- Innermost tube of a telescopic column that keeps a hanging sensor head from swaying and turning. Ropes carry the weight.
- Runs in a split ring of 34.4 mm bore, 55 long, with two 4.1 mm gaps, front and back, that must hold its heading. The tube round that ring has a 37 mm bore.
- A second split ring, also 55 long, sits at its top on 4 mm pins, left and right.
- Between its top and the foot it stands in: 379 mm. The foot's socket is 34.4 mm wide and 10 deep, with a keyway at the back only. A set screw with a 3.5 mm point enters from the front at half depth.
- Inside run two rope ends 4 mm thick, 12.5 mm each side of the axis, and a 5 mm cable.
- Worst load: 100 N sideways, 399 mm below the lower ring when extended.
- 120 a year, dry room.

A long, light tube with keys along it is a job for extrusion. It is made in 6063, sawn to 389 mm: 379 plus the 10 in the socket.

The ring's bore sets the outside at 34 mm, which leaves play for an extruded surface. A 1.5 mm wall gives a 31 mm bore, 1 mm clear of the rope ends. At the ring the push makes 40 N m; on a section modulus of 1,190 mm³ that is 34 MPa, so the wall is ample.

Two keys, 4 mm wide and 1 mm high, run in the ring's gaps with 0.1 mm of play. They hold the heading however loose the round fit is. They are extruded oversize and milled to width.

At the bottom the front key is cut away for 11 mm, because the socket has no keyway there, and a 3.7 mm hole takes the set screw's point. The pin holes lie 27.5 mm below the top, at the ring's middle.

CAD program (FreeCAD, mm):

```python
"""Tube 34."""

import math
import FreeCAD as App
import Part
from FreeCAD import Vector

FRONT = Vector(0, -1, 0)
BOTH = (-1, 1)
TUBES, TUBE_WALL = (70, 64, 58, 52, 46, 40, 34), 1.5
STAGE_L, SOCKET = 379, 10
RING_L = 55
RIB_W = 4
RIB_H = 1
RING_PIN_D = 4
DOG_D = 3.5


def block(x, y, z):
    """A box between limits."""
    return Part.makeBox(x[1] - x[0], y[1] - y[0], z[1] - z[0], Vector(x[0], y[0], z[0]))


def drilled(shape, spot, d, depth, way):
    """A hole into a face that looks that way."""
    # the tool starts 1 mm outside the face
    return shape.cut(Part.makeCylinder(d / 2, depth + 1, spot + way, way * -1))


def tube_section(k):
    """Each moving tube has two keys, which hold its heading whatever the play of its round face. This is the outline of the tube with its keys."""
    r, x, root = TUBES[k] / 2, RIB_W / 2, key_root(k)
    tip = r + RIB_H
    right = Part.Arc(Vector(x, -root, 0), Vector(r, 0, 0), Vector(x, root, 0)).toShape()
    back = Part.makePolygon([Vector(x, root, 0), Vector(x, tip, 0), Vector(-x, tip, 0), Vector(-x, root, 0)])
    left = Part.Arc(Vector(-x, root, 0), Vector(-r, 0, 0), Vector(-x, -root, 0)).toShape()
    front = Part.makePolygon([Vector(-x, -root, 0), Vector(-x, -tip, 0), Vector(x, -tip, 0), Vector(x, -root, 0)])
    return Part.Face(Part.Wire([right] + back.Edges + [left] + front.Edges))


def key_root(k):
    return math.sqrt(TUBES[k] ** 2 - RIB_W ** 2) / 2


k = 6

d, length = TUBES[k], STAGE_L + SOCKET
tube = tube_section(k).extrude(Vector(0, 0, -length))
tube = tube.cut(Part.makeCylinder(d / 2 - TUBE_WALL, length, Vector(0, 0, -length)))
for s in BOTH:
    tube = drilled(tube, Vector(s * d / 2, 0, -RING_L / 2), RING_PIN_D, 3, Vector(s, 0, 0))
tube = tube.cut(block((-RIB_W, RIB_W), (-d, -key_root(k)), (-length, SOCKET + 1 - length)))
tube = drilled(tube, Vector(0, -d / 2, SOCKET / 2 - length), DOG_D + 0.2, 4, FRONT)

result = tube
Part.show(result)
```
